- Purpose: close the underside of a micro servo and hold its lead against a pull.
- Datum: middle of the metal case's lower face, z up; the cap lies below it, at most 4.7 mm deep.
- Case: 22.4 × 12.5 mm outside. Bore: 5.15 mm radius about x = ±5.5, cut off at x = ±9.65.
- Motor solder tags reach z = -1.5 at x = 5.5, y = ±3.4. The motor's end bell, 9.8 mm round about x = 5.5 with flats at x = 1.5 and 9.5, reaches z = -0.5, and its 2.8 mm round tail z = -1.1.
- Circuit board in the bore, underside at z = 0.8, from x = -9.5 to 1.2; it must not sag.
- Lead: three soft cores, 1.0 mm diameter at 1.05 mm pitch, leaving at the -x end under the case's 1.55 mm wall.
- Four screws, 1.2 × 18 mm, heads 2.0 × 0.7 mm, at x = ±9.75, y = ±4.55. They thread into a cover that starts at z = 12.6 and need 3 mm there. Heads must not stand out.
- Dry outdoor use, -10 to 50 °C; dropped from 1 m. 50,000 a year.

A shallow shell with a notch, a sill and ribs is a plain moulding without side cores; PC takes the knocks. It is 3.0 mm high with a 1.0 mm floor, which leaves 0.5 mm under the motor's tags.

The screw heads sit in open corner recesses 1.2 mm deep, so they lie 0.5 mm inside the floor. From there an 18 mm screw reaches 3.6 mm into the cover.

The lead passes a 3.3 mm window, just wider than its 3.1 mm, then crosses a sill 0.8 mm below the case. The 1.0 mm cores are squeezed by a fifth, which holds them without a separate clamp.

Four ribs rise 0.6 mm into the case's bore with 0.12 mm of play. They centre the cap across its width and end 0.2 mm under the board, so it can sag no further. Their tops are chamfered to find the bore.

The part in CadQuery (millimetres):

```python
"""Bottom cap. Origin: the middle of the floor's outside."""

import cadquery as cq

LENGTH = 22.4
WIDTH = 12.5
CAP_H = 3.0
CAP_W = 12.2
WALL = 1.0
DRAFT = 0.5
EDGE_R = 0.15
INNER_R = 0.25
PLAY = 0.05
LEAD_IN = 0.2
CENTRES = 5.5
OUTPUT_X, MOTOR_X = -CENTRES, CENTRES
SCREW_X = 9.75
SCREW_Y = 4.55
SCREW_CLEAR = 1.35
CORNERS = [(x * SCREW_X, y * SCREW_Y) for x, y in ((1, 1), (-1, 1), (-1, -1), (1, -1))]
DIMPLE_D = 2.2
PIP_D = 0.7
PIP_H = 0.2
MOTOR_D = 10
MOTOR_FLATS = 8
MOTOR_GAP = 0.15  # outlasts the extrusion's scatter, and is filled with heat-conducting adhesive
BORE_R, BORE_X, BORE_CORNER = MOTOR_D / 2 + MOTOR_GAP, MOTOR_X + MOTOR_FLATS / 2 + MOTOR_GAP, 1.0
CAP_R, LEDGE_Z, RECESS_R = 0.3, 1.2, 1.15
NOTCH_L, NOTCH_W, CAP_DIMPLE_DEPTH = 1.6, 4.2, 0.2
SHELF_Z, WINDOW_W, SILL_L = LEDGE_Z + WALL, 3.3, 1.2
RIB_T, RIB_REACH, RIB_X, RIB_ANGLE, RIB_Z, RIB_PLAY = 1.0, 1.1, 0.4, 68, 3.6, 0.12
UP = (True, True, False)


def level(z, x=0.0):
    return cq.Workplane("XY", origin=(x, 0, z))


def bore(foot, head, inset):
    """The middle case's bore: the motor's section at each end."""
    height = head - foot
    flats = level(foot).rect(2 * (BORE_X - inset), WIDTH).extrude(height)
    return (
        level(foot)
        .slot2D(2 * CENTRES + 2 * (BORE_R - inset), 2 * (BORE_R - inset))
        .extrude(height)
        .intersect(flats)
        .edges("|Z")
        .edges("<X or >X")
        .fillet(BORE_CORNER)
    )


def corner_blocks(radius, height):
    """What lies between the body's corners and an arc of this radius round each screw."""
    return (
        level(0)
        .rarray(2 * (SCREW_X + WIDTH / 4), 2 * (SCREW_Y + WIDTH / 4), 2, 2)
        .rect(WIDTH / 2 + 2 * radius, WIDTH / 2 + 2 * radius)
        .extrude(height)
        .edges("|Z")
        .fillet(radius)
    )


def cap_room():
    """The hollow of the cap, with a shelf over the screw recesses at each end."""
    lower = (
        level(WALL)
        .slot2D(LENGTH - 2 * (NOTCH_L + WALL), CAP_W - 2 * WALL)
        .extrude(SHELF_Z - WALL)
        .faces("<Z")
        .edges()
        .fillet(INNER_R)
    )
    upper = bore(SHELF_Z, CAP_H, BORE_R - CAP_W / 2 + WALL).cut(
        level(SHELF_Z, -LENGTH / 2).rect(2 * (NOTCH_L + WALL), CAP_W).extrude(CAP_H - SHELF_Z)
    )
    return lower.union(upper)


cap = (
    level(CAP_H)
    .placeSketch(cq.Sketch().rect(LENGTH, CAP_W).vertices().fillet(CAP_R))
    .extrude(-CAP_H, taper=DRAFT)
    .faces("<Z")
    .edges()
    .fillet(EDGE_R)
)

# Recesses for the screw heads, notch for the lead, dimple with its pip
cap = (
    cap.cut(corner_blocks(RECESS_R, LEDGE_Z))
    .cut(
        level(0, -LENGTH / 2)
        .box(2 * NOTCH_L, NOTCH_W, CAP_H, centered=UP)
        .edges("|Z")
        .fillet(CAP_R)
    )
    .cut(level(0).circle(DIMPLE_D / 2).extrude(CAP_DIMPLE_DEPTH))
    .union(level(CAP_DIMPLE_DEPTH).circle(PIP_D / 2).extrude(-PIP_H / 2))
)

# Room inside, the lead's window, and the sill that squeezes the lead by a fifth against the middle case
cap = (
    cap.cut(cap_room())
    .cut(
        level(SHELF_Z, -LENGTH / 2 + NOTCH_L + WALL / 2)
        .box(2 * WALL, WINDOW_W, CAP_H, centered=UP)
    )
    .union(
        level(LEDGE_Z, -LENGTH / 2 + NOTCH_L - SILL_L / 2)
        .box(SILL_L, NOTCH_W, SHELF_Z - LEDGE_Z, centered=UP)
    )
    .union(
        cq.Workplane(
            obj=cq.Solid.makeCone(
                DIMPLE_D / 2 + WALL, DIMPLE_D / 2, CAP_DIMPLE_DEPTH, pnt=cq.Vector(0, 0, WALL)
            )
        )
    )
)

# Ribs that set the cap in the bore and back up the board
for foot, head, inset in ((WALL, CAP_H, -PLAY), (CAP_H, RIB_Z, RIB_PLAY)):
    ribs = (
        level(foot, RIB_X)
        .pushPoints([(0, side * BORE_R) for side in (-1, 1)])
        .rect(RIB_T, 2 * RIB_REACH)
        .extrude(head - foot)
        .union(
            level(foot, OUTPUT_X)
            .polarArray(BORE_R, 180 - RIB_ANGLE, 2 * RIB_ANGLE, 2)
            .rect(2 * RIB_REACH, RIB_T)
            .extrude(head - foot)
        )
    )
    cap = cap.union(ribs.intersect(bore(foot, head, inset)))
cap = cap.faces(">Z").edges().chamfer(LEAD_IN)
cap = cap.cut(level(0).pushPoints(CORNERS).circle(SCREW_CLEAR / 2).extrude(RIB_Z))

result = cap
```
